A vacuum lifter for stone slabs hangs from a crane by a hanger. Please design the upright on its left side, which joins the beam's bearing hub to the head plate.

Heights are from the beam's axis, widths from the lifter's middle:
- Hub: a flat seat 43 mm up, 26 mm deep front to back, from 196 to 262 mm out.
- Head plate: lower edge 648 mm up, ending 165 mm out, its front flush with the upright's. A 9.5 mm rib stands behind it, 137 mm out.
- Tie: meets the inner face from 67 to 102 mm up.
- Air cylinders: reach 124 mm out, up to a height of 602 mm.

The upright carries half of a 1,000 kg slab and the 124 kg lifter, 5.5 kN. The hook pulls 54 mm behind its mid-plane. The handle can add 130 N·m through the tie. It works wet and gritty. We need 300 a year.

The hub sits further out than the head plate, so the leg has to lean inward and still pass the cylinder. It leans 7.7 degrees, from 227 mm out at the foot to 145 mm at the top. Beside the cylinder's upper end its inner face is 131 mm out, which leaves 7 mm.

Pure pull is small: 5,500 N / 1,000 mm² = 5.5 N/mm². The hook's offset decides the section. With the handle's share, bending is (5,500 N × 54 mm + 130,000 N·mm) / 4,167 mm³ = 102 N/mm². That suits S355 flat bar of 40 x 25 mm with plenty left for a proof lift, and 25 mm still fits the hub's 26 mm seat.

Both ends are sawn at the same 7.7 degrees, 605 mm apart measured square to the cuts, so they lie flat on the hub and under the head plate for welding. The leg needs no holes, because everything that meets it is welded on.

The model, in OpenSCAD:

```openscad
// Left leg. The origin is the middle of its foot, 43 above the beam's axis and 227 out from the lifter's middle.
// z runs up along the bar, so the cuts slope here and not the leg; x points toward the lifter's middle.

$fn = 96;

HUB_FLAT = 43;
LEG_W = 40;
LEG_T = 25;
LEG_R = 2;
SPLAY = 7.7;
HEAD_Z = 648;

module slab(w, h, r, z0, z1) {
    translate([0, 0, z0])
        linear_extrude(z1 - z0)
            offset(r)
                square([w - 2 * r, h - 2 * r], center = true);
}

side = -1;

intersection() {
    slab(LEG_W, LEG_T, LEG_R, -LEG_W, HEAD_Z);

    // the space between the hub's flat and the head plate's lower edge
    rotate([0, side * SPLAY, 0])
        translate([-HEAD_Z / 2, -LEG_T, 0])
            cube([HEAD_Z, 2 * LEG_T, HEAD_Z - HUB_FLAT]);
}
```
